We hold a pivot pin in a cast aluminium lug by an M20 bolt, which screws into the pin's end from behind. Something has to spread the bolt's force over the lug. The lug has a round recess there, 79.95 mm across and 9 mm deep, with the pin's 50 mm bore in its floor. The pin's end stands 2 mm below that floor. The bolt is 45 mm long with a 30 mm hexagon head, is tightened to 170 kN, and needs at least 30 mm of thread in the pin. Behind the lug there is free space. The place is open to dust and water. Each robot has two, which makes 600 a year.

The piece is a thick washer, turned from a sawn slug of quenched and tempered 42CrMo4 and zinc-plated against the wet. Hydrogen from the plating bath can make steel this strong brittle, so the disc is baked straight after plating. A bought M20 washer wide enough to cover the 50 mm bore is only some 6 mm thick, too thin to bridge it.

At 79.75 mm it drops into the recess with 0.2 mm of play and centres itself. It bears on the floor from 50 mm out to its chamfer, about 2,900 mm², so 170 kN presses the aluminium with some 58 MPa on average, and with more at the bore's edge as the disc bends.

The thickness is a compromise. The disc bridges the bore, so it should be thick, but each millimetre takes thread from the bolt. At 12 mm, and with the 2 mm gap, 45 − 12 − 2 = 31 mm of thread would be left, but a disc of C45 would be too weak for the full bolt force. With the floor's push spread evenly, some 20 mm outside the head's ring of pressure, the disc would need 4 × 170,000 × 20 / (2π × 28.9 × 12²) ≈ 520 MPa even when yielded right through, and with the push all at the bore's edge still 320 MPa. Normalised C45 of this size yields at about 305 MPa, so the disc would dish and the bolt lose force. The disc is therefore 16 mm thick, of 42CrMo4 quenched and tempered to a yield of at least 650 MPa: the bending then asks at most some 290 MPa. It stands 7 mm out of the recess, into the free space. The 45 mm bolt would have only 45 − 16 − 2 = 27 mm of thread left, so the designer of the pin and its bolt is asked for a bolt 50 mm long, which leaves 50 − 16 − 2 = 32 mm; the pin is tapped 36 mm deep. The pressure below the bolt's head, about 700 MPa on 240 mm², is also too high to trust to C45; in 42CrMo4, it and the bending still have to be tested. The hole is 22 mm, normal clearance for M20.

CAD program (CadQuery, mm):

```python
"""Pin disc."""

import cadquery as cq

PILOT_PLAY = 0.2
PRESS = 0.05
CLEAR = {3: 3.4, 4: 4.5, 5: 5.5, 6: 6.6, 8: 9, 10: 11, 12: 13.5, 16: 17.5, 20: 22, 24: 26}
BEARING_D = 80
SEAT_D = BEARING_D - PRESS  # the lug's recess, bored to the size of a bearing seat
COLLAR = dict(disc=SEAT_D - PILOT_PLAY, disc_t=16, screw=20)  # a balancer pin is clamped across its lug, between its collar and a disc of quenched and tempered 42CrMo4

r, hole, t = COLLAR["disc"] / 2, CLEAR[COLLAR["screw"]] / 2, COLLAR["disc_t"]

result = (
    cq.Workplane("XZ")
    .polyline([(hole, 0), (r - 0.5, 0), (r, 0.5), (r, t - 1), (r - 1, t), (hole, t)])
    .close()
    .revolve(360, (0, 0, 0), (0, 1, 0))
)
```
